The frame that carries a lifter's suction cups turns on a level 45 mm spindle, and this is its centre. Two 50 mm square steel tubes leave it up and down in one line, their outer ends 1,620 mm apart. It runs on two flanged bushes, 50 mm outside and 26 mm long overall, with flanges 58 mm across and 2.5 mm thick. The spindle's shoulder and washer are 53.5 mm apart, and the hub with its bushes needs 0.5 mm of end float between them. An 8 mm disc with a 64 mm hole lies against the rear. The pane pulls down with 5.96 kN, 185 mm ahead of the hub's middle. It is turned by hand, outdoors; 200 a year.

The tubes and the bushes shape this block. I saw it from S355 flat bar, 70 × 100 mm and 50 mm thick, so it lies flush with the 50 mm tubes. The 50 mm bore leaves 10 mm of steel at each side, and 25 mm above and below, where the tubes are welded on.

End float needs 53 mm over the flanges, or 48 between their seats. So each face gets a recess 60 mm wide and 1 mm deep. A sharp edge between bore and recess would catch the rounded root under each bush's flange, hold the flange off its seat and use up the end float. So both edges have a chamfer of 1.7 mm at 45°, which leaves each flange a seat 2.3 mm wide. Bore, recesses and chamfers are machined after welding, because the heat would pull them out of true.

The pane's moment is 5.96 × 0.185 = 1.10 kNm. Behind the chamfers, the bore backs each bush over 21.8 mm. The middles of these lengths are 22.8 mm apart, so each bush takes 48 kN. With its half of the weight the front one carries 51, or about 52 MPa on 45 × 21.8 mm. That is bearable for bushes that turn slowly and seldom. Inside, they stop 1 mm apart.

The model, in build123d:

```python
"""Yoke hub, drawn lying on its face: z runs along the spindle, and the tubes leave along y."""

from math import radians, sin, tan
from build123d import *

HUB_T = 50
SPINDLE_D = 45
HUB_FACE, HUB_SINK = 60, 1
ROOT_CHAMFER = 1.7  # clears the rounded root under a bush's flange
Z = Vector(0, 0, 1)


def spot(frame, x=0, y=0, z=0):
    return (frame * Pos(x, y, z)).position


def way(frame, v):
    return spot(frame, *v) - spot(frame)


WORLD = Location()


def outline(*corners):
    """A face through corners (x, y) or (x, y, radius)."""
    points, ends, edges = [Vector(*c[:2]) for c in corners], [], []
    for k, (p, c) in enumerate(zip(points, corners)):
        a, b = (points[k - 1] - p).normalized(), (points[(k + 1) % len(points)] - p).normalized()
        r, half = c[2] if len(c) > 2 else 0, radians(a.get_angle(b)) / 2
        ends.append((p + a * (r / tan(half)), p + (a + b).normalized() * (r / sin(half) - r), p + b * (r / tan(half))) if r else (p,))
    for before, here in zip(ends[-1:] + ends, ends):
        if (here[0] - before[-1]).length > 1e-5:
            edges.append(Edge.make_line(before[-1], here[0]))
        if len(here) > 1:
            edges.append(Edge.make_three_point_arc(*here))
    return Face(Wire(edges))


def oblong(x0, x1, y0, y1, r=0):
    return outline((x0, y0, r), (x1, y0, r), (x1, y1, r), (x0, y1, r))


def centred(w, h, r=0):
    return oblong(-w / 2, w / 2, -h / 2, h / 2, r)


def pad(sketch, z0, z1, on=WORLD, mode=Mode.ADD):
    """Extrudes a sketch from z0 to z1 of a place."""
    extrude(on * Pos(0, 0, z0) * sketch, z1 - z0, dir=way(on, Z), mode=mode)


def rounds(d, z0, z1, *places, on=WORLD, mode=Mode.ADD):
    discs = [on * Pos(x, y, z0) * Face(Wire.make_circle(d / 2)) for x, y in places or [(0, 0)]]
    extrude(discs, z1 - z0, dir=way(on, Z), mode=mode)


def holes(d, *places, on=WORLD, span=(-2000, 2000)):
    rounds(d, *span, *places, on=on, mode=Mode.SUBTRACT)


YOKE_HUB = (70, 100)

with BuildPart() as hub:
    pad(centred(*YOKE_HUB), 0, HUB_T)
    holes(SPINDLE_D + 5)  # H7 bush seat
    for z in (0, HUB_T - HUB_SINK):
        holes(HUB_FACE, span=(z, z + HUB_SINK))
    chamfer(hub.edges().filter_by(GeomType.CIRCLE).group_by(SortBy.RADIUS)[0], ROOT_CHAMFER)  # both ends of the bore

result = hub.part
```
